As a drone winches its cargo case up, the case can swing forward into the antennas. Design a fender that hangs from the belly in front of it.

Zero is on the belly's underside, on the centre line; x across, y aft, z up.
- M3 threads are at x ±52, y -11.
- When home, the case's flat front is at y 11, from z -109.5 to -64.5, and flat to x ±72.
- The case is already turned square by the time its rim passes z -130.
- Play at its hook still lets the rim stand about 6 mm forward of its docked place at z -108, and 5 mm at z -98.
- Two bought nylon glides, 8 mm across and 4 mm thick with M3 threads, should meet the case at x ±37, z -93.5, leaving 3 mm to the docked case.
- A computer's cooler begins at y -87.

Take 45 N forward on one glide. Rain and sunlight apply. Quantity: 40 a year.

The push comes near the lower end of a long drop, so bending fore and aft decides the shape. I print it in ASA, which stands sunlight, lying on its rear face. The layers then run along the posts and bending does not pull them apart.

Two posts, 15 mm wide and 11 mm deep, hang from a 6 mm flange and are joined by a bar near the bottom. Gussets in front stiffen them down to z -50. Below that, 45 N over 43.5 mm gives 2 N m, or 6.5 MPa in one post.

The posts' rear face lies at y 4, so the 4 mm glides end at y 8, 3 mm from the case. The flange reaches forward to y -26. It heels there under a push, 15 mm from the screws, and the screw nearer the loaded glide pulls about 240 N. Screw heads sit 2 mm deep in the flange.

The glides are sold with square lower edges, which would stop the winch: the rim can come up 5 mm forward where the glides leave 3 mm, so it would catch 2 mm under them. I therefore have the lower edge of each glide filed, before it is fitted, to a 45° bevel, 3 mm high and 3 mm deep, which runs from y 5 at the bottom to y 8 at z -94.5. The model below leaves out the glides, and their bevels with them. The rim, at y 6 or further aft, lands on the bevel and slides up to the glide's face. Hold the bevel downward while the glide's M3 x 14 screw is tightened from the front. The screw ends at y 7, and the bevel opens the thread only beyond y 7.5. Longer feet with a ramp won't do: the lid stands 35 mm above the rim, and its corners would strike feet that reach z -108 while the case still turns.

CAD program (build123d, mm):

```python
"""Case guide. Fends the rising case off the antennas; hangs from the hull's floor."""

from build123d import *

FLOOR_Z = 298
GUIDE_Y = -68
GUIDE_X = 37
GUIDE_Z = 200
GLIDE_Z = 204.5
GUIDE_SCREWS = [(sx * 52, GUIDE_Y - 11) for sx in (-1, 1)]
CLEAR = {2: 2.4, 2.5: 2.9, 3: 3.4, 4: 4.5, 5: 5.5}
X, Y, Z = Vector(1, 0, 0), Vector(0, 1, 0), Vector(0, 0, 1)
CUT = Mode.SUBTRACT
SIDES = (-1, 1)
FRONT_VIEW = Plane((0, 0, 0), x_dir=X, z_dir=-Y)


def at(point, way=Z):
    return Plane(origin=point, z_dir=way).location


def rod(point, way, d, length, mode=Mode.ADD):
    with Locations(at(point, way)):
        Cylinder(d / 2, length, align=(Align.CENTER, Align.CENTER, Align.MIN), mode=mode)


def drill(point, way, d, depth):
    rod(point, way, d, depth, CUT)


def outline(points, plane=Plane.XY):
    """A closed sketch through points; a third number rounds that corner."""
    with BuildSketch(plane) as sketch:
        Polygon(*[p[:2] for p in points], align=None)
        for u, v, r in (p for p in points if len(p) > 2 and p[2]):
            fillet(sketch.vertices().sort_by_distance((u, v, 0))[0], r)
    return sketch.sketch


def rectangle(u0, u1, v0, v1, r=0):
    return [(u0, v0, r), (u1, v0, r), (u1, v1, r), (u0, v1, r)]


def both_ways(half):
    """An outline and its mirror image across the v axis."""
    return [*half, *[(-p[0], *p[1:]) for p in reversed(half)]]


def prism(points, start, end, plane=Plane.XY, mode=Mode.ADD):
    extrude(outline(points, plane.offset(start)), end - start, dir=plane.z_dir, mode=mode)


def across(points, x0, x1, mode=Mode.ADD):
    """A (y, z) outline from x0 to x1."""
    prism(points, x0, x1, Plane.YZ, mode)


def along(points, y0, y1, mode=Mode.ADD):
    """An (x, z) outline from y0 to y1."""
    prism(points, -y1, -y0, FRONT_VIEW, mode)


drop = GUIDE_Z - FLOOR_Z
half = [(GUIDE_X + 8, 0), (GUIDE_X + 8, drop + 14), (GUIDE_X + 4, drop + 10), (GUIDE_X + 4, drop, 2), (GUIDE_X - 4, drop, 2), (GUIDE_X - 4, drop + 12, 2)]
with BuildPart() as part:
    along(both_ways(half), -7, 4)
    along(both_ways([(GUIDE_X - 7, -6, 3), (GUIDE_X - 7, drop + 34), (12, drop + 34), (12, drop + 22)]), -7, 4, CUT)
    prism(rectangle(-58, 58, -26, 4), -6, 0)
    for side in SIDES:
        across([(-7, -6), (-26, -6), (-7, -50)], *sorted((side * GUIDE_X, side * (GUIDE_X + 8))))
    for x, y in GUIDE_SCREWS:
        drill((x, y - GUIDE_Y, 0), -Z, CLEAR[3], 4)
        drill((x, y - GUIDE_Y, -4), -Z, 6.4, 2)
    for side in SIDES:
        # for the glide's screw; the glide goes on with its filed bevel downward
        drill((side * GUIDE_X, -7, GLIDE_Z - FLOOR_Z), Y, CLEAR[3], 11)

result = part.part
```
